A micrometer's spindle turns in the slit end of a steel barrel, and this nut squeezes that end to take up thread wear in steps of about 0.01 mm on the diameter. Measured back from the barrel's end, the barrel has a 1:5 cone, 8.6 mm across at the end and 9.3 mm at 3.5 mm, then an M10 x 0.5 outside thread to 8.9 mm, and an 11 mm shoulder at 10.2 mm. A fixed sleeve surrounds it with a bore of 11.8 mm near the end, the thimble stops against the barrel's end face, and a service bench must reach the nut from that end with the spindle out; 20,000 a year, lightly oiled.

Fine adjustment comes from the two slopes. One turn moves the nut 0.5 mm along a 1:5 cone and closes the barrel by 0.1 mm, so 0.01 mm takes 36°.

The nut is turned from C360 brass, which cuts cleanly and runs well on a steel thread. It is 7.9 mm long and 11.5 mm across, which leaves 0.15 mm a side in the sleeve. Its thread is 5 mm long. A short step separates it from a matching cone that bears on the barrel's last 2.3 mm, except for the final 0.3 mm: the nut ends that much short so that the thimble meets the barrel and never the nut.

The shoulder leaves 2 mm for tightening, but the step sets the limit. Left at the thread's 9.5 mm core, it would run onto the barrel's thread after about 0.3 mm. That would close the barrel by only 0.06 mm, which an equal error between the two cones would use up. The step is therefore bored out to 10.2 mm and passes over the thread; the nut has 1.2 mm to move, or 0.24 mm on the diameter. A slot 1.5 mm wide and 0.8 mm deep across the end takes a spanner through the open sleeve.

The model, in CadQuery:

```python
"""Taper nut. Stations grow toward the barrel's end, which is at 167; z = 0 is the nut's inner end, at 158.8."""

import cadquery as cq

STEP_D = 10.2  # clears the barrel's thread as the nut is tightened
NUT_D, NUT_OD, NUT_X, NUT_END, NUT_SLOT = 10, 11.5, 158.8, 166.7, (1.5, 0.8)
CONE_X, CONE_D, CONE_TAPER = 163.5, 9.3, 1 / 5


def turned(profile, start=0):
    """A solid about z through points (diameter, station); station start lies at z = 0."""
    points = [(d / 2, z - start) for d, z in profile]
    return cq.Workplane("XZ").polyline(points).close().revolve(360, (0, 0, 0), (0, 1, 0))


def cone_d(x):
    return CONE_D - (x - CONE_X) * CONE_TAPER


NUT_TAPPED, NUT_STEP = CONE_X + 0.3, CONE_X + 1.2

nut = turned([(NUT_D, NUT_X), (NUT_OD, NUT_X), (NUT_OD, NUT_END), (cone_d(NUT_END), NUT_END), (cone_d(NUT_STEP), NUT_STEP),
              (STEP_D, NUT_STEP), (STEP_D, NUT_TAPPED), (NUT_D, NUT_TAPPED)], NUT_X)

# slot for a spanner
slot = (
    cq.Workplane("XY", origin=(0, 0, NUT_END - NUT_X))
    .rect(NUT_OD, NUT_SLOT[0])
    .extrude(-NUT_SLOT[1])
)
nut = nut.cut(slot)

result = nut
```
